Below the loading opening of a magazine cabinet, this piece closes the gap between the floor's front edge and the cabinet's front plane, which lies 90 mm further forward, and keeps oil on the floor. It is 955 mm long. Its right end meets the cabinet's right wall, and there a front wall 345 mm wide stands on it, 192 mm above the floor. Its left end stands free, because the opening runs round that corner; only a 30 mm square tube along the floor's left rim meets it there. Turning wheel packs come within 74 mm of the front plane, operators lean on the edge with up to 300 N while loading, and the yearly need is 40.

Oil that drips off packs in the operator's hands should run back by itself, so the sheet leaves the floor as a 20 mm flat strip and then climbs at 55°. It turns upright at the front plane and ends in a flange folded back inward. Three folds in one 2 mm DC01 blank do all this, and the only seam to the floor is a straight one on the flat.

The flange is 50 mm deep. It gives the operator a rounded edge instead of a raw one, stays 24 mm clear of the turning wheels, and stiffens the span. But without an end plate its left end would be free, 955 − 345 = 610 mm beyond the front wall. Taken alone against a 300 N push there, it would see 300 × 610 / (2 × 50² / 6) = 220 MPa, and DC01 can be counted on for only 140 MPa. The upright below would help, but its end would be free too. So a 2 mm end plate holds the left end, welded to flange, upright and slope and, along its foot, to 70 mm of the tube on the floor's rim. It is set in 3 mm, past the tube's rounded corner. A push on the flange acts 161 mm above the tube and bends the plate's foot with 300 × 161 / (2 × 70² / 6) = 30 MPa. The foot reaches 119 mm back from the front plane, but low in the corner, over 100 mm outside the circle of the turning wheels. With both ends held, the flange sees 300 × 955 / 4 / (2 × 50² / 6) = 86 MPa, which mild sheet carries.

The inside bend radius is 2 mm throughout. The sill is welded in and then coated with the cabinet.

The model, in CadQuery:

```python
"""Sill. The origin lies under the floor's front edge, at the right wall; X runs to the left, Y forward and Z up.

The places among the constants are the cabinet's own: x to the right, y to the rear, z up.
"""

import math
import cadquery as cq


SHEET, SHEET_R = 2, 2
WALL_X = 565
FRONT_Y = -370
FLOOR_Z = -568
FLOOR_FRONT = -280
LEFT_X = -390
SILL_Z = -376
SILL_SLOPE = 55
SILL_TOP_Y = -320
SILL_FLAT = 20  # the sill's share of the floor
EDGE_W, EDGE_R = 30, 3  # the tube along the floor's left rim, and its rounded corners
PLATE_FOOT = 70  # the end plate stands on so much of the tube

LENGTH = WALL_X - LEFT_X


def sill_corners(offset=0):
    """Sharp corners of the folded sheet's section, offset from its underside."""
    slope = math.radians(SILL_SLOPE)
    bend = SILL_FLAT + (SHEET_R + SHEET) * math.tan(slope / 2)
    front = FLOOR_FRONT - FRONT_Y - offset
    top = SILL_Z - FLOOR_Z + SHEET - offset
    return [
        (0, offset),
        (bend - offset * math.tan(slope / 2), offset),
        (front, (front - bend) * math.tan(slope) + offset / math.cos(slope)),
        (front, top),
        (FLOOR_FRONT - SILL_TOP_Y, top),
    ]


def folded():
    """The folded sheet."""
    under, over = sill_corners(), sill_corners(SHEET)
    sheet = cq.Workplane("YZ").polyline(under + over[::-1]).close().extrude(LENGTH)
    for corners, radius in ((under, SHEET_R + SHEET), (over, SHEET_R)):
        for y, z in corners[1:-1]:
            sheet = sheet.edges(cq.selectors.NearestToPointSelector((LENGTH / 2, y, z))).fillet(radius)
    return sheet


def end_plate():
    """The plate that holds the free end. Its front and top corners lie within the folded sheet, so that the two become one solid."""
    middle = sill_corners(SHEET / 2)
    front, top = middle[3]
    radius = SHEET_R + SHEET / 2
    tube_end, tube_top = SILL_FLAT + EDGE_W / math.tan(math.radians(SILL_SLOPE)), SHEET + EDGE_W
    return (
        cq.Workplane("YZ", origin=(LENGTH - EDGE_R, 0, 0))  # on the flat of the tube's top
        .polyline([
            (tube_end - PLATE_FOOT, tube_top),
            (tube_end + SHEET, tube_top),
            middle[2],
            (front, top - radius),
            (front - radius, top),
            (middle[4][0] + SHEET, top),
        ])
        .close()
        .extrude(-SHEET)
    )


result = folded().union(end_plate())
```
